First gear of a toy truck's drive. It sits on a small motor's smooth steel shaft, 0.8 mm across, which stands 3 mm out of the can. It must turn with that shaft for the life of the toy.

It drives a face gear of 40 teeth, module 0.4, 20° pressure angle. The gear's axis crosses the motor's at a right angle, 10.5 mm from the can's face. Its teeth stand between 7.85 and 8.9 mm from its own axis, on a disc of 9.1 mm radius, and their roots lie 2.14 mm from the motor's axis. The ratio is 5 to 1. Close to the can the pinion turns inside a 5.2 mm hole.

Speed is about 7,500 rpm, dry. Torque is 0.06 mN m running and 0.25 mN m at stall. We need 60,000 a year.

Five to one against 40 teeth means 8 teeth. So few teeth would be badly undercut; shifting the profile outward by 0.3 module lessens this and thickens their roots. The tip radius becomes 2.06 mm, 0.08 mm clear of the face gear's roots.

Acetal runs dry and moulds such small teeth well. They are 1.9 mm long and cover the whole width of the face teeth.

The shaft is smooth, so the bore alone must carry the torque. It is 0.76 mm, held to 0.03 mm either way, and so always 0.01 to 0.07 mm tight. At the roots 0.84 mm of plastic surrounds it.

A 4.3 mm collar, 0.7 mm thick, lengthens the grip to 2.3 mm, not counting the bore's 0.3 mm lead-in, and gives the mould a place for its gate away from the teeth. It sits at the motor's end, beyond the face gear's rim, and stays 0.4 mm off the can.

The part in CadQuery (millimetres):

```python
"""Motor pinion. z = 0 is at the shaft's tip, 3 mm from the can's face, and z points toward the can."""

from math import acos, cos, degrees, pi, radians, sin, tan
import cadquery as cq

GRIP = 0.04
LEAD_IN = 0.3
PRESSURE = 20
SHIFT = 0.3
TOOTH = (0.85, 1.25, 0.06)  # addendum and dedendum in modules, and mm of backlash off each tooth
MOTOR_MODULE = 0.4
MOTOR_TEETH = 8
MOTOR_SHAFT_D = 0.8
MOTOR_PINION_L = 1.9
MOTOR_COLLAR = 0.7


def polar(r, angle):
    return r * cos(radians(angle)), r * sin(radians(angle))


def socket(d, depth):
    """A hole with a lead-in, sunk from z = depth down to z = 0."""
    return (
        cq.Workplane("XZ")
        .polyline([(0, depth), (d / 2 + LEAD_IN / 2, depth), (d / 2, depth - LEAD_IN), (d / 2, 0), (0, 0)])
        .close()
        .revolve(360, (0, 0), (0, 1))
    )


def spur(module, teeth, shift, tooth=TOOTH):
    """Involute teeth, the first one on +x."""
    addendum, dedendum, backlash = tooth
    pitch_r = module * teeth / 2
    base_r = pitch_r * cos(radians(PRESSURE))
    root_r, tip_r = pitch_r + module * (shift - dedendum), pitch_r + module * (shift + addendum)
    involute = lambda angle: tan(angle) - angle
    at_base = (module * (pi / 2 + 2 * shift * tan(radians(PRESSURE))) - backlash) / (2 * pitch_r) + involute(radians(PRESSURE))
    half = lambda r: degrees(at_base - involute(acos(min(1, base_r / r))))
    middle_r = (base_r + tip_r) / 2
    step = 360 / teeth
    profile = cq.Workplane("XY").moveTo(*polar(root_r, half(base_r) - step))
    for middle in [k * step for k in range(teeth)]:
        profile = (
            profile.lineTo(*polar(root_r, middle - half(base_r)))
            .lineTo(*polar(base_r, middle - half(base_r)))
            .threePointArc(polar(middle_r, middle - half(middle_r)), polar(tip_r, middle - half(tip_r)))
            .lineTo(*polar(tip_r, middle + half(tip_r)))
            .threePointArc(polar(middle_r, middle + half(middle_r)), polar(base_r, middle + half(base_r)))
            .lineTo(*polar(root_r, middle + half(base_r)))
        )
    return profile.close()


collar = cq.Workplane("XY").workplane(offset=MOTOR_PINION_L).circle(4.3 / 2).extrude(MOTOR_COLLAR)

result = (
    spur(MOTOR_MODULE, MOTOR_TEETH, SHIFT)
    .extrude(MOTOR_PINION_L)
    .union(collar)
    .cut(socket(MOTOR_SHAFT_D - GRIP, MOTOR_PINION_L + MOTOR_COLLAR))
)
```
